Turned clockwise by a handle, this disc loads a switch's opening spring until a pawl latches it. Released, it throws the switch open. Places are from its axis; angles run anticlockwise from the right, at rest.

- It sits on a hub of 22.95 mm.
- Spring rod's pin: seat 13.95 mm, at radius 47, -39°.
- Crank pin: 16 mm, at radius 40, 103°. The disc turns 53° before taking it along, and brings it back on opening.
- Pawl: pivot at radius 84.3, -48.4°, with a 14 mm roller on a 63 mm arm. The roller's centre rides at radius 65.5 and drops to 56 when latched, pressed by 5 N.
- Latched at 91°; the handle may overrun to 94°.
- The latched spring turns it back with 81 Nm. This must neither draw the pawl in nor push it out.
- 11 mm are free between crank and spring.
- 800 a year.

The latch decides the shape. The spring holds the pawl's roller with 81 Nm / 56 mm = 1.4 kN. The notch's wall is an arc of 56 mm about the pawl's pivot, so that this force points through the pivot and cannot move the pawl.

On a 7.6 mm line, 1.4 kN presses with roughly 1,060 MPa (Hertz). Hence 16MnCr5, case-hardened. The blank is cut oversize, and rim and notch are milled. Two 6.6 mm holes locate it.

The rim's radius is 58.5 and the notch's floor lies at 49. Its far side leaves the roller 2 mm at 94°.

A curved slot, 17.1 wide, gives the crank pin its 53° of free travel. Only 1.6 mm remain between slot and notch floor, but there the roller presses with just 5 N.

At 8 mm thick, the disc clears the crank by 1 and the spring by 2. Hub and rod pin are welded in before hardening.

The part in FreeCAD (millimetres):

```python
"""Cam. Charges the opening spring and takes the crank over centre. The notch's wall is an arc about the pawl's pivot, so that its 1400 N neither draw the pawl in nor push it out."""

import FreeCAD as App
import Part
from FreeCAD import Vector
from math import atan2, cos, degrees, dist, radians, sin, sqrt


def polar(centre, radius, angle):
    return Vector(centre[0] + radius * cos(radians(angle)), centre[1] + radius * sin(radians(angle)), 0)


def heading(start, end):
    return degrees(atan2(end[1] - start[1], end[0] - start[0]))


ZERO = Vector(0, 0, 0)
SWITCH_AT = (167.5, 1085)
TRIP_AT = (223.5, 1022)
CRANK_T = 8
HUB_SEAT = 23
SLOT_PLAY = 0.5
TOOLING_HOLE = 6.6
DEAD_CENTRE = 30
LOST_MOTION = 53
LATCH_TURN = 91
CAM_TOOLING = [polar(ZERO, 40, angle) for angle in (25, 235)]
TOGGLE_R = 40
SWITCH_DEAD = 73
CLOSING_PIN = SWITCH_DEAD + DEAD_CENTRE
SPRING_PIN_SEAT = 14
CAM_R, CAM_NOTCH_R, CAM_HEEL, CAM_PIN = 58.5, 49, -13, (47, -39)
PAWL_L = 63
PAWL_ROLLER_D = 14
PAWL_REACH = dist(TRIP_AT, SWITCH_AT)


def line(start, end):
    return Part.LineSegment(start, end).toShape()


def arc(start, middle, end):
    return Part.Arc(start, middle, end).toShape()


def prism(edges):
    return Part.Face(Part.Wire(edges)).extrude(Vector(0, 0, CRANK_T))


def holes(d, places):
    return [Part.makeCylinder(d / 2, CRANK_T, place) for place in places]


def arc_limb(radius, start, sweep, width):
    end = start + sweep
    inner, outer = radius - width / 2, radius + width / 2
    return prism([
        arc(polar(ZERO, outer, start), polar(ZERO, outer, start + sweep / 2), polar(ZERO, outer, end)),
        arc(polar(ZERO, outer, end), polar(polar(ZERO, radius, end), width / 2, end + 90), polar(ZERO, inner, end)),
        arc(polar(ZERO, inner, end), polar(ZERO, inner, start + sweep / 2), polar(ZERO, inner, start)),
        arc(polar(ZERO, inner, start), polar(polar(ZERO, radius, start), width / 2, start - 90), polar(ZERO, outer, start)),
    ])


def arc_slot(radius, start, sweep, d):
    """A slot whose ends stop a pin after the sweep, and whose flanks stay clear of it."""
    short = degrees(SLOT_PLAY / radius)
    return arc_limb(radius, start + short, sweep - 2 * short, d + 2 * SLOT_PLAY + 0.1)


pivot = polar(ZERO, PAWL_REACH, heading(SWITCH_AT, TRIP_AT) + LATCH_TURN)
wall_r = PAWL_L - PAWL_ROLLER_D / 2
corner_r = 3.5
top = CAM_R + 10

# Centres of the fillets at the two ends of the notch's floor
corner_y = CAM_NOTCH_R + corner_r
heel_corner = Vector(CAM_HEEL + corner_r, corner_y, 0)
wall_corner = Vector(pivot.x - sqrt((wall_r + corner_r) ** 2 - (pivot.y - corner_y) ** 2), corner_y, 0)
to_pivot = heading(wall_corner, pivot)

heel_top = Vector(CAM_HEEL, top, 0)
heel_end = polar(heel_corner, corner_r, 180)
floor_start = polar(heel_corner, corner_r, 270)
floor_end = polar(wall_corner, corner_r, -90)
wall_start = polar(wall_corner, corner_r, to_pivot)
wall_top = Vector(pivot.x - sqrt(wall_r ** 2 - (top - pivot.y) ** 2), top, 0)

notch = prism([
    line(heel_top, heel_end),
    arc(heel_end, polar(heel_corner, corner_r, 225), floor_start),
    line(floor_start, floor_end),
    arc(floor_end, polar(wall_corner, corner_r, (to_pivot - 90) / 2), wall_start),
    arc(wall_start, polar(pivot, wall_r, 180), wall_top),
    line(wall_top, heel_top),
])

cam = Part.makeCylinder(CAM_R, CRANK_T)
cam = cam.cut(notch)
cam = cam.cut(arc_slot(TOGGLE_R, CLOSING_PIN, LOST_MOTION, 16))
for d, places in ((HUB_SEAT, [ZERO]), (SPRING_PIN_SEAT, [polar(ZERO, *CAM_PIN)]), (TOOLING_HOLE, CAM_TOOLING)):
    for hole in holes(d, places):
        cam = cam.cut(hole)

result = cam
Part.show(result)
```
